- One tube for three places in a CO2 incubator: injecting gas, giving chamber air to an outlet, and catching a sample for a sensor.
- Datum: inner face of the chamber's back wall.
- Every tube passes level through grommets for 6 mm tube, in this wall and in a partition whose rear face is 47 mm behind it. The grommets' rims stand out 2 mm.
- Injection and outlet: the mouth is 15 mm inside the chamber. The other end turns down on a line 73 mm behind the datum, into a push-in union that starts 19 mm below the level part and takes 16 mm of tube.
- Sample: starts at the bottom of the sensor's socket, 63 mm behind the datum. Its mouth points up into the fan's outflow, which fills the space 10 to 42 mm in front of the wall.
- CO2 at 0.3 bar, in hose of 4 mm bore; humid air; 180 °C when sterilising.
- 6,000 a year.

All three places need a level run through two walls and one square turn, so a single bent tube can serve them. It is 304 stainless, 6 mm outside with a 1 mm wall, cut and bent. That fits grommets and unions, keeps the hose's 4 mm bore, and stands moisture and 180 °C.

The long leg measures 88 mm to the corner. For injection and outlet this is 15 mm inside the chamber plus 73 mm behind the datum. For the sample it is 63 mm back to the socket's end and 25 mm forward, which puts the upturned mouth near the middle of the fan's outflow.

The bend has a radius of 18 mm, three times the tube's diameter, so the tube stays nearly round. It also ends 5 mm or more clear of the grommets' rims, which then grip straight tube.

The short leg is 35 mm. After the bend 17 mm of it is straight, enough for the 16 mm that the union takes.

The part in build123d (millimetres):

```python
"""Gas tube. One injects the gas, one gives chamber air to the outlet, and one faces the impeller's outflow, which drives a sample through the sensor.

The origin is the corner where the legs' centre lines meet, not the chamber's wall. The long leg runs to -Z, the short one to -Y.
"""

from build123d import *

TUBE_D = 6
TUBE_WALL = 1
TUBE_R = 18
GAS_LEGS = (88, 35)
CUT = Mode.SUBTRACT
legs = GAS_LEGS
wall = TUBE_WALL

with BuildPart() as part:
    with BuildLine():
        FilletPolyline((0, 0, -legs[0]), (0, 0, 0), (0, -legs[1], 0), radius=TUBE_R)
    with BuildSketch(Plane.XY.offset(-legs[0])):
        Circle(TUBE_D / 2)
        if wall:
            Circle(TUBE_D / 2 - wall, mode=CUT)
    sweep()

result = part.part
```
